- Carries one finger of a three-jaw gripper, sliding 8 mm outward. Datum: gripper axis and jaw sole, closed.
- Guide: T-slot 23 × 9 with a 12.4 neck, 15.5 deep, from 8 to 40 mm off the axis.
- Drive: a wedge's T-head, 7.2 wide, 2.56 thick, on a 3.2 web. Its face leans inward, 40° from the axis, and meets sole level at x 18. It spans z −2.6 to 5.6, rises 9.5 to open, and pulls with up to 975 N square to its face.
- Assembly: the wedge, 18 mm in radius, drops in along the axis while the jaws stand 12.2 mm out.
- Finger: two M5 screws 16 apart, a 6 mm cross key, and between them a pressed-in pin with a 4 mm shank and a 5 mm head, which stands 2.8 high in the middle of the key's slot. Grip up to 517 N, 20 mm above.
- Switch cam: 13 mm, 60° dovetail, 3 high, from the outer end.
- Two more jaws at 120°.
- 3,000 yearly, dry air.

Sliding and hook pressure decide the material: 16MnCr5, milled, case-hardened, and ground where it slides or locates. The hook slot is broached while soft.

- The foot is 22.92 × 8.92, so it has 0.08 of play before the guide is coated. A 0.5 fillet joins it to the 12 mm neck.
- The hook slot is 8 wide and 2.6 deep behind 2.3 mm lips. That leaves 2 mm walls in the neck. Each carries half the pull over about 7.3 mm, at about 250 MPa in bending and tension, so the slot's corners get 0.5 radii.
- The nose begins at x 6.2. With the jaw 12.2 out it stands at 18.4, so the 18 mm wedge drops past it onto the lips.
- The blunt 120° inner end clears the other jaws.
- The finger face is 12.5 above the sole, with M5 threads at x 21 and 37 and a cross slot 3 deep between them.
- An M2.5 thread on each side clamps the cam.

The model, in build123d:

```python
"""Base jaw."""

from math import cos, radians, tan
from build123d import *

RAMP = 40                                       # wedge ramps, from the axis
RATIO = tan(radians(RAMP))                      # jaw travel over piston travel
EDGE, THREAD_EDGE = 0.3, 0.2                    # broken edges, and the mouths of threads
CORE = {2.5: 2.05, 3: 2.5, 4: 3.3, 5: 4.2, 6: 5, 8: 6.8}        # their tap drills
BODY_H = 41
FOOT_SLOT = 23
FOOT_SLOT_H = 9
SLOT_DEPTH = 15.5
SLOT_Z = BODY_H - SLOT_DEPTH
POCKET_DEPTH = 3
POCKET_Z = SLOT_Z - POCKET_DEPTH
POT_H = 16
FLANGE_T = 5
SEAM_Z = POT_H + FLANGE_T
GUIDE_PLAY = 0.08                               # before the housing is hard anodised
FOOT_W, FOOT_H, FOOT_BEVEL = FOOT_SLOT - GUIDE_PLAY, FOOT_SLOT_H - GUIDE_PLAY, 1
NECK_W, JAW_H, NOSE_H = 12, 12.5, 15
NECK_FILLET = 0.5
STEP_X, END_X = 16, 42
NOSE_X, HOOK_TOP = 6.2, JAW_H                   # the nose stands back from the flat tops of the lips, so that the wedge drops onto them
TIP_X, TIP_W = 2.6, 7                           # the inner end is a blunt point of 120 degrees, which clears the next jaws
FOOT_X = TIP_X + (FOOT_W - TIP_W) / 2 * tan(radians(30))
PIN_X, FINGER_PITCH, FINGER_THREAD = 29, 16, 5  # finger face: two M5 and a cross slot
FINGER_DEPTH = 11.2                             # of those threads; their cores go through
CROSS_W, CROSS_DEPTH = 6, 3
DOVETAIL_W, DOVETAIL_H, DOVETAIL_ANGLE = 13, 3, 60              # takes a switch cam
DOVETAIL_X = 31                                 # centre of its round end
CAM_THREAD, CAM_X, CAM_Z = 2.5, END_X - 2.2, 2  # clamps the cam
CAM_THREAD_DEPTH = 7.5
JAW_Z = SEAM_Z + SLOT_Z + GUIDE_PLAY / 2
PIN_HOLE = 4
WEDGE_GAP = 0.4
WEDGE_Z = SEAM_Z + POCKET_Z + WEDGE_GAP
HEAD_W = 7.2
WEB_W = 3.2
HEAD_X = 20.2                                   # where the line of a T-head's face meets the level of the wedge's underside, 2.64 below the jaw's sole
HOOK_GROOVE, HOOK_PLAY, LIP_T = 2.6, 0.04, 2.3  # square to the ramp, between ground faces
HOOK_FILLET, HOOK_LEAD, HOOK_SIDE = 0.5, 0.4, 0.4               # root radii, lead-ins and play at each side
HOOK_SLOT_W, THROAT_W = HEAD_W + 2 * HOOK_SIDE, WEB_W + 2 * HOOK_SIDE       # in the jaw
HOOK_X = HEAD_X - (JAW_Z - WEDGE_Z) * RATIO + HOOK_PLAY / 2 / cos(radians(RAMP))      # where the floor of the jaw's hook slot meets its sole
BASE = (Align.CENTER, Align.CENTER, Align.MIN)
OUTWARD = (Align.MIN, Align.CENTER)


def way(angle):
    """The level direction at that angle."""
    return Vector(1, 0, 0).rotate(Axis.Z, angle)


def polar(radius, angle, z=0):
    return way(angle) * radius + Vector(0, 0, z)


def ramp_section(x, angle=0):
    """A plane across a ramp that meets z = 0 at x: its x is square to the ramp, outward, and its z runs up the ramp."""
    return Plane(polar(x, angle), x_dir=way(angle) + Vector(0, 0, RATIO), z_dir=Vector(0, 0, 1) - way(angle) * RATIO)


def tapped_hole(size, thread_depth, drill_depth):
    """A blind thread with a chamfered mouth, at the current locations."""
    CounterSinkHole(size / 2, size / 2 + THREAD_EDGE, thread_depth, 90)
    Hole(CORE[size] / 2, drill_depth)


foot, neck = FOOT_W / 2, NECK_W / 2
with BuildPart() as jaw:
    # neck with the tops of the lips, raised nose and cross slot
    with BuildSketch(Plane.XZ):
        Polygon((0, 0), (END_X, 0), (END_X, JAW_H), (STEP_X, JAW_H), (STEP_X, NOSE_H), (NOSE_X, NOSE_H), (NOSE_X, HOOK_TOP), (0, HOOK_TOP), align=None)
        with Locations((PIN_X, JAW_H)):
            Rectangle(CROSS_W, 2 * CROSS_DEPTH, mode=Mode.SUBTRACT)
    extrude(amount=neck, both=True)
    *_, lands, nose = jaw.faces().filter_by(Axis.Z).group_by(Axis.Z)
    chamfer([*lands.sort_by(Axis.X)[-1].edges(), *nose.edges()], EDGE)

    # foot, blended into the neck and bevelled along its upper edges
    with BuildSketch():
        Rectangle(END_X, FOOT_W, align=OUTWARD)
    extrude(amount=FOOT_H + NECK_FILLET)
    with BuildSketch(Plane.YZ):
        with Locations((-neck - foot, FOOT_H + neck), (neck + foot, FOOT_H + neck)):
            RectangleRounded(FOOT_W, NECK_W, NECK_FILLET)
        with Locations((-foot, FOOT_H), (foot, FOOT_H)):
            RegularPolygon(FOOT_BEVEL, 4)
    extrude(amount=END_X, mode=Mode.SUBTRACT)

    # pointed inner end
    with BuildSketch():
        Polygon((0, -foot), (FOOT_X, -foot), (TIP_X, -TIP_W / 2), (TIP_X, TIP_W / 2), (FOOT_X, foot), (0, foot), align=None)
    extrude(amount=NOSE_H, mode=Mode.SUBTRACT)

    # inclined face with the T-slot for the wedge hook, and a lead-in on its throat
    with BuildSketch(ramp_section(HOOK_X)):
        RectangleRounded(HOOK_GROOVE, HOOK_SLOT_W, HOOK_FILLET, align=(Align.MAX, Align.CENTER))
        Rectangle(HOOK_GROOVE + LIP_T, THROAT_W, align=(Align.MAX, Align.CENTER))
        with Locations((-HOOK_GROOVE - LIP_T, 0)):
            Rectangle(NOSE_H, 2 * FOOT_W, align=(Align.MAX, Align.CENTER))
    extrude(amount=2 * NOSE_H, both=True, mode=Mode.SUBTRACT)
    with BuildSketch(Plane.YZ):
        with Locations((-THROAT_W / 2, HOOK_TOP), (THROAT_W / 2, HOOK_TOP)):
            RegularPolygon(HOOK_LEAD, 4)
    extrude(amount=NOSE_X - 1, mode=Mode.SUBTRACT)

    # dovetail for a switch cam
    mouth = DOVETAIL_W / 2 - DOVETAIL_H / tan(radians(DOVETAIL_ANGLE))
    with BuildSketch(Plane.YZ.offset(DOVETAIL_X)):
        Polygon((-mouth, 0), (mouth, 0), (DOVETAIL_W / 2, DOVETAIL_H), (-DOVETAIL_W / 2, DOVETAIL_H), align=None)
    extrude(amount=END_X, mode=Mode.SUBTRACT)
    with Locations((DOVETAIL_X, 0, 0)):
        Cone(mouth, DOVETAIL_W / 2, DOVETAIL_H, align=BASE, mode=Mode.SUBTRACT)

    # finger threads, pin hole and the cam's clamping threads
    with Locations((PIN_X, 0, JAW_H)):
        with GridLocations(FINGER_PITCH, 0, 2, 1):
            tapped_hole(FINGER_THREAD, FINGER_DEPTH, JAW_H)
    with Locations((PIN_X, 0, JAW_H - CROSS_DEPTH)):
        CounterSinkHole(PIN_HOLE / 2, PIN_HOLE / 2 + EDGE, JAW_H, 90)
    with Locations(*[Plane((CAM_X, side * foot, CAM_Z), z_dir=(0, side, 0)) for side in (-1, 1)]):
        Hole(CAM_THREAD / 2, CAM_THREAD_DEPTH)

result = jaw.part
```
